A friction brake keeps a hinged arm up when it is let go. This piece passes the spring's push to the friction lining and must turn with the arm. Datum: the hinge axis.

- Spring: a disc spring presses on one face with 950 N, near its 40 mm outer edge.
- Lining: a dry ring, 25 inside and 40 outside, is bonded to the other face.
- Hub: the piece slides along a nose 19.9 in diameter with two flats 16.9 apart, and takes 5.5 N m from it.
- The brake must never be oiled.
- Yearly need: 60.

Since no oil may come near the lining, the plate has to resist rust by itself: stainless 304. It is a flat shape with one odd hole, so the laser cuts it complete from 3 mm sheet.

The outside is 40, equal to spring and lining, so the spring's edge is backed all round. The 3 mm of steel spreads that edge load over the lining.

The hole copies the hub's nose with 0.2 to 0.3 mm to spare: 20.2 round, 17.1 across the flats. It can slide as the lining wears but can't turn. The flats are about 10.5 mm long, so 5.5 N m gives about 520 N at each end of the couple, on edges 3 mm thick.

The model, in CadQuery:

```python
"""Pressure washer."""

import cadquery as cq

HUB_NOSE_D = 20
HUB_FLATS = 16.9
BRAKE_D = 40
PRESSURE_T = 3


def double_d(diameter, flats, length):
    """A circle with two flats along x, extruded to length."""
    return (
        cq.Workplane("XY")
        .circle(diameter / 2)
        .extrude(length)
        .intersect(cq.Workplane("XY").rect(2 * diameter, flats).extrude(length))
    )


washer = (
    cq.Workplane("XY")
    .circle(BRAKE_D / 2)
    .extrude(PRESSURE_T)
    .cut(double_d(HUB_NOSE_D + 0.2, HUB_FLATS + 0.2, PRESSURE_T))
)

result = washer
```
